A cooling fan hangs above the instrument's floor and should draw room air through slots in that floor. Without a duct it would also pull in warm air from inside the housing. Design the duct between floor and fan.

Datum is the point on the floor's top face under the fan's centre. The slots lie within x = ±37 and y = ±37.5. The fan's frame is 80 x 80 mm with 3 mm corner radii, and its lower face ends up at z = 19.5. Four screw heads on a 71.5 mm square project 2.4 mm below it.

The fan arrives last, lowered from above with the whole module and out of the fitter's sight, so the joint has to forgive a small error in position. The duct carries no weight. Keep within 60 mm of the centre in x and y. One per instrument, 400 instruments a year, in dry room air.

A rigid duct would need a separate seal and could jam when the fan comes down unseen. A ring of foam is duct and seal in one, and gives way if the fan is slightly off.

The ring is 25 mm high, so it surrounds the last 5.5 mm of the fan's frame instead of only meeting its face. A small error in height then opens no gap. The window is 78 x 78 mm with 3 mm corners, 2 mm smaller than the frame. It clears the outermost slots by 1.5 mm and the 5.5 mm screw heads by 0.5 mm.

The frame thus squeezes the foam by 1 mm on each side. A window of the frame's own size would only touch it: a fan that sits 1 mm to one side would leave a 1 mm gap on the other, where warm air gets in. With the squeeze, the foam still meets the frame there. If the frame catches the foam's top edge on its way down, it presses that edge down by 5.5 mm at most, and the joint closes all the same.

The walls are 13 mm thick, about half their height, so that they stay upright when the frame pushes in. That makes the outside 104 x 104 mm, within the room allowed. The ring is laser cut from 25 mm foam sheet, with no tool to pay for, and glued to the floor round the slots.

The part in build123d (millimetres):

```python
"""Intake duct."""

from math import radians, tan
from build123d import *

DRAFT = 1
DUCT_H = 25
CUT = Mode.SUBTRACT
XY = Plane.XY


def lean(height, angle=DRAFT):
    return abs(height) * tan(radians(angle))


def block(x0, x1, y0, y1, z0, z1, taper=0, r=0, mode=Mode.ADD, plane=XY):
    """A block that narrows by taper on its way from z0 to z1."""
    ends = []
    for z, less in ((z0, 0), (z1, lean(z1 - z0, taper))):
        with BuildSketch(plane.offset(z)) as s, Locations(((x0 + x1) / 2, (y0 + y1) / 2)):
            Rectangle(abs(x1 - x0) - 2 * less, abs(y1 - y0) - 2 * less)
            if r:
                fillet(s.vertices(), r - less)
        ends.append(s.sketch)
    loft(ends, ruled=True, mode=mode)


def pad(at, size, z0, z1, **how):
    block(at[0] - size[0] / 2, at[0] + size[0] / 2, at[1] - size[1] / 2, at[1] + size[1] / 2, z0, z1, **how)


with BuildPart() as p:
    pad((0, 0), (104, 104), 0, DUCT_H, r=6)
    pad((0, 0), (78, 78), 0, DUCT_H, r=3, mode=CUT)  # the fan's 80 mm frame squeezes the foam by 1 mm a side

result = p.part
```
